A motor turns the cam tube of a zoom lens through 96°. This part takes the drive from the motor's pinion to the tube. Make 60,000 a year.

Sizes in mm, z forward from the fixed back plate:
- It turns on a fixed tube, 52.56 in diameter at the plate and 0.02 smaller per mm forward, with a 0.8 fillet at its root.
- Pinion: module 0.5, 32 teeth, 20°, at a centre distance of 46, from z 0.1 to 4.1.
- Cam tube: its rear end is at z 1.8, with a bore of 57.4 and an outside of 59.2. Three slots at 120° in that end are 5.1 wide and 1.9 deep.
- A fixed sleeve begins at z 4.4 outside radius 36.9, and a sliding barrel comes back to z 5.
- Torque: at most 570 Nmm, when the motor's clutch slips.
- Greased, shut in, quiet.

The centre distance settles the teeth: 2 x 46 / 0.5 - 32 = 152. At the pitch radius of 38 mm, 570 Nmm is 15 N. On a face of 3.6 mm that is about 18 MPa at the tooth's root, which acetal carries, and it runs quietly in grease.

The gear is a shallow dish. Its floor is 1.7 mm thick, and the cam tube stands on it. An inner wall fits inside the tube, and an outer rim carries the teeth. Walls of 1.7 to 2.2 mm cool evenly, which keeps the teeth round. Three keys, 5 mm wide, stand in the recess and fill the tube's slots with 0.05 mm on each side.

The bore is 52.76 mm, 0.1 mm clear all round, and flares at the rear for the fillet. That play is less than such a moulding usually scatters, so the tool must be tuned after first shots. The flare is 0.8 mm, as much as the fillet reaches, because nothing holds the gear off the plate. With a flare of 0.5 mm the mouth would be 0.6 mm from the tube, and would ride on the fillet once the gear slid back. With 0.8 mm it is 0.9 mm away, and still 0.8 mm where the play is all on one side. One mould half forms teeth, recess and keys.

The model, in FreeCAD:

```python
"""Zoom gear. Here the back plate's front face, the brief's z 0, is at z = -18."""

import FreeCAD as App
import Part
from FreeCAD import Vector
from math import acos, cos, degrees, pi, radians, sin, tan

DRAFT = 0.01
CAM_Z = (-16.2, 60)
PLATE_Z = (-19.6, -18)
GEAR_MODULE = 0.5
GEAR_TEETH = 152


def around(r, angle, z):
    return Vector(r * cos(radians(angle)), r * sin(radians(angle)), z)


def revolved(*points):
    """(r, z) points turned about Z."""
    corners = [Vector(r, 0, z) for r, z in points]
    profile = Part.Face(Part.makePolygon(corners + corners[:1]))
    return profile.revolve(Vector(0, 0, 0), Vector(0, 0, 1), 360)


def teeth(module, count, z0, z1, backlash=0.08):
    """A spur gear, 20 degrees, with straight flanks and a tooth on +X."""
    pitch = module * count / 2
    base = pitch * cos(radians(20))
    root, tip = pitch - 1.25 * module, pitch + module

    def involute(r):
        a = acos(min(base / r, 1))
        return tan(a) - a

    def half(r):
        return degrees((pi * module - 2 * backlash) / (4 * pitch) + involute(pitch) - involute(r))

    points = []
    for k in range(count):
        middle = k * 360 / count
        points += [
            around(root, middle - half(root), z0),
            around(tip, middle - half(tip), z0),
            around(tip, middle + half(tip), z0),
            around(root, middle + half(root), z0),
        ]
    outline = Part.makePolygon(points + points[:1])
    return Part.Face(outline).extrude(Vector(0, 0, z1 - z0))


def guide_r(z):
    return 25.5 + DRAFT * (CAM_Z[1] - z)


z0, z1 = PLATE_Z[1] + 0.1, CAM_Z[0] + 1.9
bore_r = guide_r(z0) + 0.1

# its mouth flares by 0.8, the radius of the fillet at the fixed tube's root
bore = revolved((0, z0), (bore_r + 0.8, z0), (bore_r, z0 + 0.8), (bore_r, z1), (0, z1))
groove = revolved((28.55, CAM_Z[0]), (35.6, CAM_Z[0]), (35.7, z1), (28.5, z1))
block = Part.makeBox(3, 5, z1 - 0.1 - z0, Vector(29.5 - 3 / 2, -5 / 2, z0))
blocks = [block.rotated(Vector(0, 0, 0), Vector(0, 0, 1), angle) for angle in (0, 120, 240)]

result = teeth(GEAR_MODULE, GEAR_TEETH, z0, z1).cut(bore).cut(groove).multiFuse(blocks).removeSplitter()
Part.show(result)
```
